- Drives a soft PTFE valve plug: takes the motor's blade and the spring, and spreads their torque and force over the plastic.
- Datum: the plug's shoulder, on the axis.
- Plug head: 8.06 mm square, 4.2 high, corners R1.3 but one R2.7. In the plug's own axes the outlet points along +x and the R2.7 corner lies at -x, +y.
- Motor blade: 2.4 thick, 9.6 wide, lying along x with its middle at y = +1; its end is at 6.0 mm. With the blade so, the outlet must point to 300°.
- Thrust washer: 14 x 10, underside at 5.2 mm, pressed down with 80 N.
- Surroundings: bore 12.6 mm up to 4 mm; above the washer a spring, 10 mm inside.
- Torque 0.39 N m, reversing. Leaked acid or bleach may reach it.
- 50 per year.

PTFE creeps under a narrow blade but holds well when a large square is gripped all round. So the cap has an 8 mm square socket, pressed over the head by 0.06 mm, and a steel slot for the blade. One socket corner is rounder, like the plug's, and the outlet faces the right way when the two meet. Turned wrong, a corner of the plug overlaps the steel by only 0.5 mm, which a press can force into soft PTFE, so the round corners are lined up by eye before pressing.

The slot is 2.5 mm wide, 0.1 more than the blade, and 1 mm off centre to match it. Its mouth is chamfered to let the blade find its way, and its bottom at 5.7 mm leaves 0.3 mm under the blade.

Outside it is a 12 mm drum with a 9.8 mm neck. The shoulder between them carries the washer: 80 N over about 35 mm² is 2.3 MPa. Stainless 316 bears many dilute acids and a brief splash, but bleach pits it and hydrochloric acid eats it. So a cap that a leak has wetted is replaced along with its plug. Both ends are turned, then socket and slot are milled.

The part in CadQuery (millimetres):

```python
"""Plug cap."""

import cadquery as cq

LEAD_IN = 0.3  # chamfer at the mouth of a seat
PLUG_AT = 300
SQUARE_W = 8
SQUARE_L = 4.2
SQUARE_R = 1.1
SQUARE_KEY_R = 2.5
PLUG_CAP_D = 12
PLUG_CAP_ROOF = 1
PLUG_NECK_D = 9.8
PLUG_NECK_L = 4.5
PLUG_CAP_SHOULDER = SQUARE_L + PLUG_CAP_ROOF
PLUG_CAP_L = PLUG_CAP_SHOULDER + PLUG_NECK_L
BLADE_T = 2.4
BLADE_L = 4
BLADE_PLAY = 0.1
BLADE_Y = 1
CAP_SLOT_CHAMFER = 0.5


def turn(profile):
    """Revolves an outline of (diameter, z) about z."""
    return (
        cq.Workplane("XZ")
        .polyline([(d / 2, z) for d, z in profile])
        .close()
        .revolve(360, (0, 0), (0, 1))
    )


CAP_SLOT_W = BLADE_T + BLADE_PLAY
PLUG_CAP = [
    (0, 0),
    (PLUG_CAP_D - 0.4, 0),
    (PLUG_CAP_D, 0.2),
    (PLUG_CAP_D, PLUG_CAP_SHOULDER),
    (PLUG_NECK_D, PLUG_CAP_SHOULDER),
    (PLUG_NECK_D, PLUG_CAP_L - 0.4),
    (PLUG_NECK_D - 0.8, PLUG_CAP_L),
    (0, PLUG_CAP_L),
]


def drive_square():
    return (
        cq.Sketch()
        .rect(SQUARE_W, SQUARE_W)
        .vertices("not (<X and >Y)")
        .fillet(SQUARE_R)
        .reset()
        .vertices("<X and >Y")
        .fillet(SQUARE_KEY_R)
        .reset()
    )


def cap_socket():
    return (
        cq.Workplane("XY")
        .placeSketch(drive_square())
        .extrude(SQUARE_L)
        .rotate((0, 0, 0), (0, 0, 1), PLUG_AT)
    )


pocket = cap_socket()
cap = turn(PLUG_CAP).cut(pocket)
mouth = cap.faces("<Z").val().innerWires()[0]
cap = cap.newObject(mouth.Edges()).chamfer(LEAD_IN)

flank = [
    (CAP_SLOT_W / 2, PLUG_CAP_L - BLADE_L),
    (CAP_SLOT_W / 2, PLUG_CAP_L - CAP_SLOT_CHAMFER),
    (CAP_SLOT_W / 2 + CAP_SLOT_CHAMFER, PLUG_CAP_L),
]
slot = (
    cq.Workplane("YZ")
    .polyline(
        [(BLADE_Y + y, z) for y, z in flank]
        + [(BLADE_Y - y, z) for y, z in reversed(flank)]
    )
    .close()
    .extrude(PLUG_NECK_D, both=True)
)

result = cap.cut(slot)
```
